In the waist of a robot arm, a bundle of cables and air tubes 27.4 mm across runs down the middle of a reducer whose hollow shaft spins at up to 3,200 rpm, and it needs a liner that turns with the turret instead. Taking the reducer's top face as datum, the turret above it has a recess 54 mm wide and 2 mm deep, then a 38 mm bore for 10 mm more; below it the spinning shaft has a 36 mm bore from 0.5 down to 73 mm, and a pulley on it a 33 mm bore from 73 to 89 mm, with six screw heads under it down to 92 mm. The face itself turns with the turret and has a 45 mm opening for the shaft. The bundle twists by 175° either way and rubs on the liner; 300 are needed a year.

The pulley's 33 mm bore and the 27.4 mm bundle leave little between them. A 31 mm outside clears the spinning pulley by 1 mm all round, a 28 mm bore just passes the bundle, and the wall is 1.5 mm. Acetal suits it: cable sleeves slide on it, and it turns cleanly at that wall.

The upper end is pressed into the turret's 38 mm bore with 0.06 mm of interference. A 53.5 mm flange lies in the recess and is trapped by the reducer's face, so the tube can drop by 0.3 mm at most, even if the plastic relaxes. The flange is 1.85 mm thick, with a tolerance of 0.05 mm either way. One exactly as thick as the recess is deep, with 0.1 mm either way on each, could stand 0.2 mm proud and hold the reducer off its seat; this one is 1.9 mm at most, and the recess is never shallower. The lower end reaches 93 mm below the face, 4 mm past the pulley and 1 mm past its screw heads, so no line can touch a turning edge. The mouths are chamfered by 0.5 mm. It is turned from 55 mm bar, 105 mm long.

The part in CadQuery (millimetres):

```python
"""Waist cable tube. Its Z runs up from the floor of the turret's recess, 2 mm above the reducer's top face; the turret's, gear's and pulley's levels count from the robot's foot."""

import cadquery as cq

TIGHT = 0.06  # on the diameter of a pressed cable tube, bush or adapter
LEAD = 0.5

HOLLOW_32_SPAN = (-19, 53.5)
PULLEY_36_WIDTH = 19
PULLEY_36_BORE = 33
PULLEY_36_SEAT_DEPTH = 3
BASE_H = 206
PLATE_SEAT_DEPTH = 50
GEAR_PLATE_WEB = 12
WAIST_GEAR_Z = BASE_H - PLATE_SEAT_DEPTH + GEAR_PLATE_WEB
WAIST_PULLEY_Z = WAIST_GEAR_Z + HOLLOW_32_SPAN[0] + PULLEY_36_SEAT_DEPTH
WAIST_TUBE_BORE = 28
TURRET_Z = 218
TURRET_FLOOR = 234
TURRET_SEAT_DEPTH = 4
TUBE_SEAT_D = 54  # the gear traps the cable tube's flange in it
TUBE_SEAT_DEPTH = 2
TUBE_SEAT_FLOOR = TURRET_Z + TURRET_SEAT_DEPTH + TUBE_SEAT_DEPTH
TURRET_BORE_D = 38
TURRET_BORE_DEPTH = TURRET_FLOOR - TUBE_SEAT_FLOOR

WAIST_TUBE_END = WAIST_PULLEY_Z - PULLEY_36_WIDTH - 4 - TUBE_SEAT_FLOOR
WAIST_TUBE_FLANGE = TUBE_SEAT_DEPTH - 0.15  # to 0.05 either way, so that it never holds the gear off its seat

flange = (
    cq.Workplane("XY")
    .circle((TUBE_SEAT_D - 0.5) / 2)
    .extrude(-WAIST_TUBE_FLANGE)
    .edges("%CIRCLE")
    .chamfer(LEAD)
)
spigot = cq.Workplane("XY").circle((TURRET_BORE_D + TIGHT) / 2).extrude(TURRET_BORE_DEPTH)
bore = (
    cq.Workplane("XY", origin=(0, 0, WAIST_TUBE_END))
    .circle(WAIST_TUBE_BORE / 2)
    .extrude(TURRET_BORE_DEPTH - WAIST_TUBE_END)
)

result = (
    cq.Workplane("XY", origin=(0, 0, WAIST_TUBE_END))
    .circle((PULLEY_36_BORE - 2) / 2)
    .extrude(-WAIST_TUBE_FLANGE - WAIST_TUBE_END)
    .union(flange)
    .union(spigot)
    .cut(bore)
    .faces("<Z or >Z")
    .edges()
    .chamfer(LEAD)
)
```
